Left-hand wheel drive of a robot: a cordless-drill unit turns a shaft with a chain sprocket. This part holds the drill and the shaft's bearings, and fixes them to the frame's rear.

Datum: the shaft axis and the chain's middle plane. Two 20 x 32 x 7 mm ball bearings have their inboard faces 54.5 and 24 mm inboard of the chain. The drill's 48 mm nose also ends at 54.5 mm, with four M4 threads on a 40 mm circle. The chain needs 11 mm to each side of its middle, plus room for screw heads.

The frame's upright face is 42.3 mm behind the axis. It has slots for M6 at 46.2 mm below and 19.8 mm above, in pairs 26 mm apart, centred 37.2 mm inboard of the chain. Frame flanges lie 64 mm below and 37.6 mm above. The part must move 6 mm up and 2 mm down to tighten the chain, drawn by an M6 screw from above, 24.5 mm behind the axis and also 37.2 mm inboard of the chain.

The clutch slips at 16.7 N·m, a chain pull of 1,080 N. One a year.

Drill and bearings must share one axis, so I bore everything from the inboard face in one setting: a 48 mm pilot 5 mm deep, then a 32 mm seat right through to a 2 mm lip with a 27 mm hole. The first bearing lies against the drill's nose and the second against the lip. Nothing needs lining up afterwards.

The chain pulls 20.5 mm outboard of the outer bearing, and the bearings are 30.5 mm apart. So the outer one takes 1,080 × 51 / 30.5 = 1.8 kN, which calls for a solid block. It is 6061-T6 bar, 76.2 x 44.5 mm, cut 87 mm high. That leaves 7.6 mm above and 6.8 mm below for the travel.

Four 4.5 mm holes let long M4 screws reach the drill from outboard. The outer face stays 15 mm from the chain's middle, so their 4 mm heads clear it. The rear face has four M6 threads 17 mm deep, and the top has one 22 mm deep for the drawing screw.

CAD program (CadQuery, mm):

```python
"""Left motor cradle. Its origin lies on the shaft's axis, in the middle of the block's thickness, 37.2 inboard of the chain's middle: x to the rear, y up, z inboard."""

import math
import cadquery as cq

IN = 25.4
CLEARANCE = {3: 3.4, 4: 4.5, 5: 5.5, 6: 6.6, 8: 9, 10: 11}
CORE = {2: 1.6, 4: 3.3, 5: 4.2, 6: 5, 8: 6.8, 10: 8.5}  # tap drills
TAP_LEAD = 4  # drilled depth beyond a blind thread
LEAD_IN = 0.4  # chamfer at the mouth of a seat and on what is pressed into it
FRAME_L = 900
FRAME_Z = 90
WALL = IN / 8
RAIL_H = 4 * IN
RAIL_Z = FRAME_Z + WALL + RAIL_H / 2
RAIL_TOP = RAIL_Z + RAIL_H / 2
FRAME_TOP = RAIL_TOP + WALL
GAUGE_LINE = 21  # from an angle's corner to its holes
WHEEL_D = 9 * IN
AXLE_Z = WHEEL_D / 2
CHAIN_PITCH = 3 / 8 * IN
WHEELBASE = 68 * CHAIN_PITCH
AXLE_Y = (FRAME_L / 2 - WHEELBASE / 2, FRAME_L / 2 + WHEELBASE / 2)
SEAT_PRESS = 0.015  # a bearing's seat is so much under its size; the lip and the drill's nose hold the bearings in it
WHEEL_TEETH = 36
MOTOR_TEETH = 10
REDUCTION_LINKS = 44
COUNTER_RISE = 28  # slope from the rear axle to the countershaft
COUNTER_OD = 32
NOSE_D = 48
NOSE_PCD = 40
CRADLE_T, CRADLE_L, CRADLE_TOP, CRADLE_LIP, CRADLE_HOLE, PILOT_DEPTH = 1.75 * IN, 3 * IN, 30, 2, 27, 5
CRADLE_SPREAD = 13


def pitch_radius(pitch, teeth):
    return pitch / 2 / math.sin(math.pi / teeth)


def centre_distance(pitch, n1, n2, links):
    """The distance at which a chain of so many links lies taut on its two sprockets."""
    distance = links * pitch / 4
    for _ in range(30):
        slope = math.asin((pitch_radius(pitch, n1) - pitch_radius(pitch, n2)) / distance)
        distance = (links - (n1 + n2) / 2 - (n1 - n2) * slope / math.pi) * pitch / 2 / math.cos(slope)
    return distance


def polar(radius, degrees):
    return radius * math.cos(math.radians(degrees)), radius * math.sin(math.radians(degrees))


COUNTER_REACH = polar(centre_distance(CHAIN_PITCH, WHEEL_TEETH, MOTOR_TEETH, REDUCTION_LINKS), COUNTER_RISE)
COUNTER_Y, COUNTER_Z = AXLE_Y[1] + COUNTER_REACH[0], AXLE_Z + COUNTER_REACH[1]
CRADLE_REAR = FRAME_L - WALL - COUNTER_Y
CRADLE_SCREWS = [(dx, z - COUNTER_Z) for z in (FRAME_Z + GAUGE_LINE, FRAME_TOP - GAUGE_LINE) for dx in (-CRADLE_SPREAD, CRADLE_SPREAD)]
JACK_Y = FRAME_L - GAUGE_LINE


def tapped_hole(part, place, points, size, depth):
    """A blind thread with the drilled lead beyond it."""
    return (
        part.copyWorkplane(place)
        .pushPoints(points)
        .hole(size, depth)
        .pushPoints(points)
        .hole(CORE[size], depth + TAP_LEAD)
    )


def seat_hole(part, z, diameter, depth):
    """A bore with a lead-in at its mouth."""
    lead_in = cq.Solid.makeCone(
        diameter / 2 - LEAD_IN, diameter / 2 + LEAD_IN, 2 * LEAD_IN, pnt=cq.Vector(0, 0, z - 2 * LEAD_IN)
    )
    return part.copyWorkplane(cq.Workplane("XY", origin=(0, 0, z))).hole(diameter, depth).cut(cq.Workplane(obj=lead_in))


CRADLE_FOOT, CRADLE_THREAD, JACK_THREAD = CRADLE_SCREWS[0][1] - 11, 17, 22
NOSE_SCREWS = [polar(NOSE_PCD / 2, angle) for angle in range(45, 360, 90)]

inboard = CRADLE_T / 2
cradle = (
    cq.Workplane("XY", origin=(CRADLE_REAR - CRADLE_L, CRADLE_FOOT, 0))
    .box(CRADLE_L, CRADLE_TOP - CRADLE_FOOT, CRADLE_T, centered=(False, False, True))
    .copyWorkplane(cq.Workplane("XY", origin=(0, 0, inboard)))
    .pushPoints([(0, 0)])
    .hole(CRADLE_HOLE)
    .pushPoints(NOSE_SCREWS)
    .hole(CLEARANCE[4])
)
cradle = seat_hole(cradle, inboard, NOSE_D, PILOT_DEPTH)
cradle = seat_hole(cradle, inboard - PILOT_DEPTH, COUNTER_OD - SEAT_PRESS, CRADLE_T - PILOT_DEPTH - CRADLE_LIP)

rear = cq.Workplane("YZ", origin=(CRADLE_REAR, 0, 0))
cradle = tapped_hole(cradle, rear, [(y, z) for z, y in CRADLE_SCREWS], 6, CRADLE_THREAD)
top = cq.Workplane("ZX", origin=(JACK_Y - COUNTER_Y, CRADLE_TOP, 0))
cradle = tapped_hole(cradle, top, [(0, 0)], 6, JACK_THREAD)

result = cradle
```
